Under each thumb stick of a toy handset we need something that moves with the stick and keeps grit out of the hole in the shell. Two sticks per handset make 40,000 a year.

Measure everything from the stick's pivot. The stick swings 25° each way. Its metal lever is Ø3 with flats 2 mm apart, from 8 to 17.5 mm above the pivot. The shell's inside is a sphere of radius 14 with a round opening of radius 9.3. The thumb cap sits on the same lever and needs a flat seat at least Ø5, 13.2 mm up.

Below, the stick's housing reaches 3.7 mm above the pivot, and its farthest upper corner is 11.3 mm away. The part must not rub on the shell or rattle. It goes on by hand, with no glue.

To close a hole while tilting, the part has to be a piece of a sphere about the pivot. An outer radius of 13.5 mm leaves 0.5 mm to the shell. With a 1.2 mm wall the inner radius is 12.3 mm, 1 mm clear of the housing's corner.

The skirt runs to 68° from the axis. At full tilt its near edge is still at 43°, just past the opening's edge at about 42°, so the hole stays shut but for a gap of 0.5 mm.

It is injection moulded in ABS. A 5.4 mm boss in the middle fits the lever's flats with 0.05 mm of play, which keys it. Two small ribs in the bore overlap the flats by 0.1 mm and crush as the dome is pushed on. They take up the play without glue. The crown is cut flat at 13.2 mm to seat the cap.

The part in FreeCAD (millimetres):

```python
"""Stick dome. About the stick's pivot; it closes the hole in the shell."""

import math
import FreeCAD as App
import Part
from FreeCAD import Vector

DOME_R = 13.5
DOME_WALL = 1.2
DOME_SKIRT = 68
CROWN_Z = 13.2
LEVER_D = 3
LEVER_FLAT = 2
LEVER_TOP = 17.5
SOCKET_D = 5.4
SOCKET_Z = 8
LEVER_PLAY, CRUSH_R, CRUSH, CRUSH_LEAD = 0.05, 0.5, 0.1, 0.5  # crush ribs hold the dome on its lever
sin = lambda degrees: math.sin(math.radians(degrees))
cos = lambda degrees: math.cos(math.radians(degrees))


def lever_flats(grow=0.0):
    """The flatted end of a stick's lever, which keys the dome and the cap."""
    width, length, height = LEVER_FLAT + 2 * grow, 2 * LEVER_D, LEVER_TOP - SOCKET_Z
    end = Part.makeCylinder(LEVER_D / 2 + grow, height, Vector(0, 0, SOCKET_Z))
    return end.common(Part.makeBox(width, length, height, Vector(-width / 2, -length / 2, SOCKET_Z)))


def crush_ribs(halves, mouth, end):
    """A rib on each side of a lever that is halves[0] by halves[1] from its axis; None leaves that pair out."""
    return [
        Part.makeCylinder(CRUSH_R, end - mouth - CRUSH_LEAD, Vector(half + CRUSH_R - CRUSH, 0, mouth + CRUSH_LEAD))
        .rotated(Vector(0, 0, 0), Vector(0, 0, 1), 90 * k + turn)
        for k, half in enumerate(halves) if half for turn in (0, 180)
    ]


inner, hem = DOME_R - DOME_WALL, DOME_R * cos(DOME_SKIRT)
at = lambda radius, angle: Vector(radius * sin(angle), 0, radius * cos(angle))

crown = Vector(math.sqrt(DOME_R ** 2 - CROWN_Z ** 2), 0, CROWN_Z)
root = Vector(SOCKET_D / 2 + 0.1, 0, math.sqrt(inner ** 2 - (SOCKET_D / 2 + 0.1) ** 2))
skirt_out = at(DOME_R, DOME_SKIRT)
skirt_in = Vector(math.sqrt(inner ** 2 - hem ** 2), 0, hem)
socket = Part.makePolygon([root, Vector(SOCKET_D / 2, 0, SOCKET_Z), Vector(0, 0, SOCKET_Z), Vector(0, 0, CROWN_Z), crown])
profile = Part.Wire([
    Part.Arc(crown, at(DOME_R, 40), skirt_out).toShape(),
    Part.LineSegment(skirt_out, skirt_in).toShape(),
    Part.Arc(skirt_in, at(inner, 40), root).toShape(),
] + socket.Edges)

dome = Part.Face(profile).revolve(Vector(0, 0, 0), Vector(0, 0, 1), 360)
dome = dome.cut(lever_flats(LEVER_PLAY))
dome = dome.multiFuse(crush_ribs((LEVER_FLAT / 2, None), SOCKET_Z, CROWN_Z)).removeSplitter()

result = dome
Part.show(result)
```
